Design the carrier for a push-in tube outlet, 20,000 a year. Datum: the valve's front face; plus is outward.

In the valve: a 13.3 mm mouth to -6, then a cone that narrows to 12.5 mm at -7.1, and a 12.5 mm bore to a floor at -9.4. The face has a recess 17.5 mm wide and 1.5 mm deep. A 1 mm steel clip between -5.5 and -4.5 grips the carrier from both sides; its opening is 10.3 mm, and it snaps on through a 9.7 mm gap. A 10 x 1.5 O-ring seals in the 12.5 mm bore.

Inside the carrier, from the inner end: a rubber seal, 9.3 across, seated at -3.4; a stepped ring and a claw ring, 11.2 across, from 0.2 to 2.7; a metal collar, 11.5 across, with a barb 0.25 high at 4.1 that must snap in and stay. The tube is 6 mm (+/- 0.1) and needs a stop.

Air at 0.9 MPa and a pull of 60 N on the tube load the clip with 170 N.

The collar has to snap in, so the plastic must stretch and recover: acetal, injection moulded. The collar's groove is 0.25 mm deep in an 11.45 mm bore. It strips off the core at about 4% strain, which saves a collapsing core.

The neck is 10.2 mm across. In the 12.5 mm bore this leaves 1.15 mm for the 1.5 mm O-ring, a squeeze of 23%. The nose has a 20 degree lead-in with rounded edges, so the ring slides on undamaged.

The clip's groove has the same 10.2 mm diameter and is 1.3 mm wide. Behind it stands a flange 1.5 mm thick. The clip's two jaws bear on about 10 mm² of it, so 170 N gives some 17 MPa.

The tube runs in a 6.25 mm bore to a shoulder at -8, and a cone leads it in past the seal. Beyond, a 4.4 mm hole carries the air. The head is 16 mm across and stands 6 mm out of the valve.

CAD program (OpenSCAD, mm):

```openscad
// Cartridge.

$fn = 96;
eps = 0.01;

DRAFT = 0.5;
ARCH_DEPTH = 1.5;
SEAT_D = 4;
TUBE_BORE = 6.25;
TUBE_DEPTH = 16.5;
CARTRIDGE_D = 16;
CARTRIDGE_FRONT = 6;
SLEEVE_FRONT = 8.5;
MOUTH_D = 13.3;
SOCKET_D = 12.5;
SOCKET_END = -9.4;
NECK_D = 10.2;
NOSE_AT = -7;
// lead-ins for the O-ring, ISO 3601-2
ENTRY_ANGLE = 20;
ENTRY_W = 0.4;
NOSE_LEAD = 0.7;
NOSE_R = 0.3;
CLIP_T = 1;
CLIP_AT = -4.5;
PLAY = 0.3;
COLLAR_D = 11.5;
COLLAR_GRIP = 0.05;
COLLAR_BARB = 0.25;
COLLAR_BARB_AT = 4.1;
LIP_AT = -3.4;
BACK_RING_AT = 0.2;
CLAW_AT = 2.6;
LIP_SEAT_D = 9.2;
CARTRIDGE_BACK = PLAY - ARCH_DEPTH;
CARTRIDGE_END = SOCKET_END + PLAY;
SLOT_T = CLIP_T + PLAY;
SLOPE = tan(DRAFT);

// The outline of a drafted boss or core pin, d across at its tip.
function post_outline(d, root, tip) =
    [[0, root], [d / 2 + abs(tip - root) * SLOPE, root], [d / 2, tip], [0, tip]];

// The barb's outline on a seat of diameter d: a long ramp, a land and a back of 45 degrees.
function collar_barb(d) = let (r = d / 2) [
    [r, COLLAR_BARB_AT - 1],
    [r + COLLAR_BARB, COLLAR_BARB_AT - 0.2],
    [r + COLLAR_BARB, COLLAR_BARB_AT],
    [r, COLLAR_BARB_AT + COLLAR_BARB]
];

// The solid of an outline of (radius, z) points about the z axis.
module turned(points) {
    rotate_extrude() polygon(points);
}

// A turned solid with its outer corners rounded, cut off flat below z = bottom.
module turned_round(points, r, bottom) {
    rotate_extrude()
        intersection() {
            offset(r = r) offset(delta = -r) union() {
                polygon(points);
                mirror([1, 0]) polygon(points);
            }
            translate([0, bottom]) square(2 * CARTRIDGE_D);
        }
}

module post(d, root, tip) {
    turned(post_outline(d, root, tip));
}

module ring(outer, bore, height) {
    difference() {
        cylinder(d = outer, h = height);
        translate([0, 0, -eps]) cylinder(d = bore, h = height + 2 * eps);
    }
}

// The cone at a bore's mouth that eases an O-ring or a tube in.
module lead_in(bore) {
    depth = ENTRY_W / tan(ENTRY_ANGLE);
    turned([
        [0, eps], [bore / 2 + ENTRY_W, eps], [bore / 2 + ENTRY_W, 0],
        [bore / 2, -depth], [0, -depth]
    ]);
}

module body() {
    // the outline starts lower, so that only the front edge is rounded
    turned_round(post_outline(CARTRIDGE_D, CARTRIDGE_BACK - 2, CARTRIDGE_FRONT), 1, CARTRIDGE_BACK);

    // the nose carries the O-ring, which slides on over a rounded lead-in
    turned_round([
        [0, 0],
        [0, CARTRIDGE_END],
        [NECK_D / 2 - NOSE_LEAD * tan(ENTRY_ANGLE), CARTRIDGE_END],
        [NECK_D / 2, CARTRIDGE_END + NOSE_LEAD],
        [NECK_D / 2, 0]
    ], NOSE_R, -CARTRIDGE_D);

    translate([0, 0, NOSE_AT]) cylinder(r = SOCKET_D / 2 - 0.1, h = -NOSE_AT);
    translate([0, 0, CLIP_AT]) cylinder(r = MOUTH_D / 2 - 0.1, h = -CLIP_AT);
}

difference() {
    body();

    // clip groove
    translate([0, 0, CLIP_AT - CLIP_T]) ring(CARTRIDGE_D, NECK_D, SLOT_T);

    // collar seat and its barb
    translate([0, 0, BACK_RING_AT])
        cylinder(d = COLLAR_D - COLLAR_GRIP, h = CARTRIDGE_FRONT - BACK_RING_AT + eps);
    turned(concat(collar_barb(COLLAR_D - COLLAR_GRIP), [[0, COLLAR_BARB_AT], [0, CLAW_AT]]));

    // lip seat
    post(LIP_SEAT_D, BACK_RING_AT + eps, LIP_AT);

    // tube bore and its lead-in
    post(TUBE_BORE, 0, SLEEVE_FRONT - TUBE_DEPTH);
    translate([0, 0, LIP_AT]) lead_in(TUBE_BORE);

    // through bore
    translate([0, 0, CARTRIDGE_END - 1])
        cylinder(r = SEAT_D / 2 + 0.2, h = CARTRIDGE_FRONT - CARTRIDGE_END + 2);
}
```
